This part joins two upright servo boards at the top, carries a circuit board, and takes every tug on the robot's tether cable.

Datum: midway between the servo boards, level with their top edges; X across them, Y along them, Z up. Their backs are 2.0 mm apart. Each has 1.1 mm holes at Y ±6.1, Z −1.1, through 0.7 mm of board; components and their solder begin at Z −2.0. The circuit board, 18.5 × 22 × 0.8 mm, lies level above, centred on X 2.5, Y 1.5, with a 1.1 mm locating hole at X −3.1, Y −3, and an opening of 6.4 × 4.8 mm for an anchor, centred on X 2.5, Y 5.45. Its two connectors, 8 mm long and centred on X 2.5, fill Y 0.35 to 3.25 and Y 7.65 to 10.55.

The sleeved cable is 4.3 mm across and passes X 5, Y 8.8 at about Z 15.5. It may pull with 15 N in any direction, and the connectors must feel none of it. We build ten a year.

The 15 N pull settles this part. The anchor rises through the 4.4 mm between the connectors, so it is a post 4 mm thick and 5.6 mm wide at its root, with 0.2 mm free on each side. It leans along X toward the cable and tapers as the bending moment falls, to a neck of 3.4 × 2.4 mm. A head 0.3 mm proud keeps twine from slipping off.

An upward pull acts about 4.1 mm behind the neck's centre: with the tension, 15 × 4.1/2.6 + 15/7.3 = 26 MPa. PA12 bears about 48 and bends before it breaks. Laser sintering makes the post, saddle and bar in one piece, with the layers along the post.

A 0.8 mm saddle backs the circuit board under the front connector and round the post, whose root has a 0.4 mm fillet. Below it, a 2 mm bar fills the gap between the servo boards. If it were also 2 mm high, it would end at Z −2.0, just where the solder begins, and a sintered one might land on it: so it is 1.8 mm high, and its underside, at Z −1.8, has 0.2 mm to spare. Pegs of 0.9 mm locate all three boards, with 0.1 mm round them for epoxy.

The model, in build123d:

```python
"""Upper spacer. The upper bar, with the saddle that the top board lies on, and the post that anchors the tether.
Z 0 is the bar's underside, 1.8 mm below the brief's datum."""

from build123d import *

ON_FLOOR = (Align.CENTER, Align.CENTER, Align.MIN)
LEAD_IN = 0.3
STRIDE_Z = 15.4  # height of both stride screws
SERVO_BOARD_L = 15
EAR_HIGH = 9.9
EAR_HOLE_X = 6.1
EAR_HOLE_HIGH = 8.8
PEG_D = 0.9
PEG_L = 0.7
SPACER_T, SPACER_H = 2, 1.8  # the bar ends 0.2 above the solder on the servo boards
SADDLE_LEFT, SADDLE_RIGHT, SADDLE_L, SADDLE_T = -3.8, 6.5, 16.4, 0.8  # it backs the board under the front connector and round the post
SADDLE_PEG = (-3.1, -3)
POST_FRONT, POST_R, POST_FILLET = 3.45, 1, 0.4  # the tether's anchor, which rises from the saddle between the sockets
POST_ROOT, POST_WAIST, POST_THROAT, POST_NECK = (2.5, 5.6, 4), (3.1, 4.4, 3.8), (4, 3.6, 2.6), (4.8, 3.4, 2.4)  # x, width, thickness
POST_WAIST_Z, POST_THROAT_Z, POST_HEAD, POST_TOP = 33, 37.5, 0.3, 43.2
LASHING_Z = 40.2
LASHING_W = 1.8
BOARD_T = 0.8
BOARD_Z = STRIDE_Z + EAR_HIGH + SADDLE_T
DECK_Z = BOARD_Z + BOARD_T
UPPER_SPACER_Z = STRIDE_Z + EAR_HIGH - SPACER_H


def peg():
    with BuildPart() as part:
        Cylinder(PEG_D / 2, PEG_L, align=ON_FLOOR)
        chamfer(part.edges().sort_by(Axis.Z)[-1], LEAD_IN / 2)
    return part.part


def spacer(peg_z):
    """A bar between the stride servos, from z = 0 up, with a peg for each ear."""
    pin = peg()
    with BuildPart() as bar:
        Box(SPACER_T, SERVO_BOARD_L - 0.2, SPACER_H, align=ON_FLOOR)
        with Locations([Plane((side * SPACER_T / 2, y, peg_z), z_dir=(side, 0, 0)) for side in (-1, 1) for y in (-EAR_HOLE_X, EAR_HOLE_X)]):
            add(pin)
    return bar.part


def post_outline(section, grow=0):
    """A section of the tether's post, whose front face is upright."""
    x, width, thickness = section
    with BuildSketch() as outline, Locations((x, POST_FRONT + thickness / 2)):
        RectangleRounded(width + 2 * grow, thickness + 2 * grow, POST_R + grow)
    return outline.sketch


def tether_post():
    """From the saddle up through the top board; it tapers with its bending moment. The lashing lies under its head, and needs no groove.
     Z is the height above the skin that the robot walks on, which lies 25.3 mm below the brief's datum."""
    lashed = LASHING_Z + LASHING_W
    rows = [(BOARD_Z, POST_ROOT, 0), (DECK_Z + 2, POST_ROOT, 0), (POST_WAIST_Z, POST_WAIST, 0), (POST_THROAT_Z, POST_THROAT, 0),
            (LASHING_Z, POST_NECK, 0), (lashed, POST_NECK, 0), (lashed + POST_HEAD, POST_NECK, POST_HEAD), (POST_TOP - LEAD_IN, POST_NECK, POST_HEAD), (POST_TOP, POST_NECK, 0)]
    with BuildPart() as post:
        for z, section, grow in rows:
            with BuildSketch(Plane.XY.offset(z)):
                add(post_outline(section, grow))
        loft(ruled=True)
    return post.part


bar, pin, post = spacer(SPACER_H - EAR_HIGH + EAR_HOLE_HIGH), peg(), tether_post()
with BuildPart() as part:
    add(bar)
    with BuildSketch(Plane.XZ), Locations((0, SPACER_H)):
        Polygon((SADDLE_LEFT + 0.6, 0), (SADDLE_RIGHT - 0.6, 0), (SADDLE_RIGHT, 0.2), (SADDLE_RIGHT, SADDLE_T),
                (SADDLE_LEFT, SADDLE_T), (SADDLE_LEFT, 0.2), align=None)
    extrude(amount=SADDLE_L / 2, both=True)
    with Locations((0, 0, -UPPER_SPACER_Z)):
        add(post)
    deck = part.faces().filter_by(Plane.XY).sort_by_distance((SADDLE_LEFT, 0, SPACER_H + SADDLE_T))[0]
    fillet(deck.inner_wires()[0].edges(), POST_FILLET)
    with Locations((*SADDLE_PEG, SPACER_H + SADDLE_T)):
        add(pin)

result = part.part
```
